A lifter's column rises on a ball screw inside it. The screw's nut stays still, and this part ties it to a sleeve that surrounds the column.

From the screw's axis:
- screw 32 in diameter, passing through, with 1.5 of sideways float;
- nut flange above, on a slide ring of 38 bore and 58 outside, held down by four M5 shoulder screws on a 65 circle, at 45° to the slot's direction;
- column inside 148 square, its corners cut by 32 x 32 gussets;
- slot in the column's back, 40 wide, from 74 to 80;
- sleeve's inner face at 84, with three M12 screws on the middle, 35 apart in height.

The load is 5 kN downward on the nut, and 9 kN if the drive stalls. The column slides past without touching. 60 a year.

The nut sits 84 mm from the wall that holds it, so the part is a short bracket: 9 kN x 84 mm = 756 Nm at a stall. I mill it from 6061-T6 bar, since 60 a year don't pay for a casting.

A body of 80 x 112 fits between the column's gussets. A tongue 36 wide passes the slot with 2 mm on each side and ends flat on the sleeve. The height of 100 does the work: the tongue's 36 x 100 section sees only about 13 MPa before its screw holes, and the M12 screws get a spread of 70. About the lower edge, the top one pulls 6.5 kN. Their threads are 28 deep, over two diameters, because aluminium is soft.

The 38 mm bore clears the floating screw. Four M5 threads, 12 deep, take the shoulder screws.

The part in CadQuery (millimetres):

```python
"""Nut carrier. Rides inside the column; its tongue reaches through the slot, and is bolted to the sleeve."""

from math import cos, radians, sin
import cadquery as cq

SLEEVE_W = 180
SLEEVE_T = 6
ANCHOR_PITCH = 35
NUT_PCD = 65
CARRIER_W, CARRIER_H, CARRIER_FRONT, CARRIER_BACK, CARRIER_BORE, CARRIER_TONGUE = 80, 100, -42, 70, 38, 36
PITCH = {4: 0.7, 5: 0.8, 6: 1, 8: 1.25, 10: 1.5, 12: 1.75, 16: 2, 24: 3}
CORE = {4: 3.3, 5: 4.2, 6: 5, 8: 6.8, 10: 8.5, 12: 10.2, 16: 14, 24: 21}


def ring(pcd, count, start=0):
    return [(pcd / 2 * cos(radians(start + 360 * k / count)), pcd / 2 * sin(radians(start + 360 * k / count))) for k in range(count)]


def tapped(body, workplane, points, d, depth):
    """A blind thread, drilled three pitches deeper."""
    return (
        body.copyWorkplane(workplane)
        .pushPoints(points)
        .hole(d, depth)
        .pushPoints(points)
        .hole(CORE[d], depth + 3 * PITCH[d])
    )


ANCHOR_SCREWS = [CARRIER_H / 2 + k * ANCHOR_PITCH for k in (-1, 0, 1)]

wall = SLEEVE_W / 2 - SLEEVE_T
front = cq.Workplane("XY", origin=(0, CARRIER_FRONT, 0))
top = cq.Workplane("XY", origin=(0, 0, CARRIER_H))
tongue_end = cq.Workplane("ZX", origin=(0, wall, 0))

carrier = (
    front.box(CARRIER_W, CARRIER_BACK - CARRIER_FRONT, CARRIER_H, centered=(True, False, False))
    .union(front.box(CARRIER_TONGUE, wall - CARRIER_FRONT, CARRIER_H, centered=(True, False, False)))
    .copyWorkplane(top)
    .pushPoints([(0, 0)])
    .hole(CARRIER_BORE)
)
carrier = tapped(carrier, top, ring(NUT_PCD, 4, 45), 5, 12)
carrier = tapped(carrier, tongue_end, [(z, 0) for z in ANCHOR_SCREWS], 12, 28)

result = carrier
```
